A linear module lies on its side along a bridge, and the slit along its upper edge would collect falling dust. This part shields the slit. Distances along are from the motor's face, and the module ends at 1,510. The slit begins at 12, behind the motor's plate; a box over the motor ends there too, and its upper front corner stands in the shield's line. The module's top face is flat, with M3 threads at 100, 540, 980 and 1,420, 30 mm ahead of the module's back; its front cover stands 76.9 mm ahead of the back, and slopes back to an upper edge 26 mm below the top face, 69 mm ahead of the back. A moving arm passes out through the slit, 9 to 25 mm below the top face, and sweeps from 250 to 1,290 when the end buffers are fully squeezed. Only its own weight loads it; 30 a year, indoors.

A long light shield with one corner is a job for sheet: 1.52 mm DC01, laser-cut, bent once and powder coated all over. The upper leg is 70 mm deep, lies on the module's top face and takes four M3 screws through 3.4 mm holes. The front leg hangs down 27 mm, flush with the cover's face. It ends about 5 mm clear of the cover's sloping edge, so the two don't rub.

The arm needs a way out, so the front leg is cut away from 240 to 1,295. This leaves 10 mm at one end and 5 mm at the other with the buffers squeezed home. A lip about 9.5 mm deep stays above the arm along the whole opening, 1 mm clear of it. It stiffens the edge and still throws dust forward. The sheet is 1,495 mm long, from 15 to the module's end. At 1,483 mm, from 27, it would leave the first 15 mm of the slit open to dust. From 15 it still clears the motor's box by 3 mm. The slit stays open over those 3 mm, as the box's corner keeps the sheet from lapping under it.

The part in build123d (millimetres):

```python
"""Hood. x runs along from the motor's face and z ahead from the module's back; up is -Y, and the module's top face lies at y = -84. The moving arm is called the wing."""

from types import SimpleNamespace as Sizes
from build123d import *

SHEET = 1.52
CLEAR = {3: 3.4, 4: 4.5, 5: 5.5, 6: 6.6, 8: 9}
WALL_TOP = 57
COVER_UNDER = 75
COVER_T = 1.9
WING_TOP = 81
END_T = 12
RAIL_20 = Sizes(w=20, h=15.5, screw=5, length=14, hole=6, head=9.5, sink=8.5, gap=6, block_w=42, block_l=69, steel_l=48, holes=32, deep=7)
BALL_20 = Sizes(d=20, nut=39, flange=62, flat=46, pcd=50, angles=(-30, 30), drive=12, fixed=(15, 32, 18), loose=(15, 32, 9), groove=14.3, lock=24)
SERVO_80 = Sizes(square=80, length=95, pilot=70, pcd=90, shaft=19, shaft_l=35, flange=8, screw=5, coupling=39, watts=750, torque=2.39)
WIDE = dict(half=84, axis=35, rail=RAIL_20, rail_y=52.5, ball=BALL_20, tunnel=32, cover=57, crown=46, cover_screw=38, wing=(59, 75), wing_screws=((-36, 0, 36), 67), cap_screws=(28, 32),
            lane_l=124, wing_l=90, wing_dowel=11)
X_MOTOR_X = 777
HEAD_X = 66
X_END_COVER = 213
X = Sizes(**WIDE, name="X", servo=SERVO_80, lead=20, nut_l=47, start=END_T, end=1510, rails=(224, 1316), far=1317, at=X_MOTOR_X - HEAD_X, stroke=(320, 1220), bulkheads=(X_END_COVER, 1327, 1498),
          mounts=(150, 380, 600, 900, 1150, 1400), dowels=(260, 1250), sensor_side=0)
HOOD_L, HOOD_D, HOOD_LIP, HOOD_SCREWS, HOOD_SCREW_Z = 1495, 70, 27, (100, 540, 980, 1420), 30  # the hood begins 3 clear of the motor's box
HOOD_SLOT = (240, 1295)  # clears the wing by 5 or more when the buffers are squeezed home
BACK = (0, 1, 0)
LOW, CUT = (Align.CENTER, Align.CENTER, Align.MIN), Mode.SUBTRACT


def facing(point, way):
    return Plane(origin=point, z_dir=way).location


def block(x0, x1, y0, y1, z0, z1, mode=Mode.ADD):
    with Locations(((x0 + x1) / 2, (y0 + y1) / 2, (z0 + z1) / 2)):
        Box(abs(x1 - x0), abs(y1 - y0), abs(z1 - z0), mode=mode)


def bosses(points, way, d, length, mode=Mode.ADD):
    with Locations(*[facing(p, way) for p in points]):
        Cylinder(d / 2, length, align=LOW, mode=mode)


def holes(points, way, d, depth):
    bosses(points, way, d, depth, CUT)


def folded(plane, line, t=SHEET):
    """The section of a bent sheet: one face follows the line, and the metal lies to its left."""
    points = [Vector(p) for p in line]
    ways = [(b - a).normalized() for a, b in zip(points, points[1:])]
    lefts = [Vector(-w.Y, w.X) for w in [ways[0], *ways, ways[-1]]]
    other = [p + (a + b) * (t / (1 + a.dot(b))) for p, a, b in zip(points, lefts, lefts[1:])]
    with BuildSketch(plane) as sketch:
        Polygon(*points, *other[::-1], align=None)
        for k in range(1, len(line) - 1):
            inside, outside = (other[k], points[k]) if ways[k - 1].cross(ways[k]).Z > 0 else (points[k], other[k])
            fillet(sketch.vertices().sort_by_distance(inside)[0], t)
            fillet(sketch.vertices().sort_by_distance(outside)[0], 2 * t)
    return sketch.sketch


top, face = -X.half - SHEET, COVER_UNDER + COVER_T
with BuildPart() as hood:
    extrude(folded(Plane.YZ.offset(X.end), [(top + HOOD_LIP, face), (top, face), (top, face - HOOD_D)]), -HOOD_L)
    block(*HOOD_SLOT, -X.wing[1] - 1, 0, WALL_TOP, WING_TOP, CUT)
    holes([(x, top, HOOD_SCREW_Z) for x in HOOD_SCREWS], BACK, CLEAR[3], SHEET)

result = hood.part
```
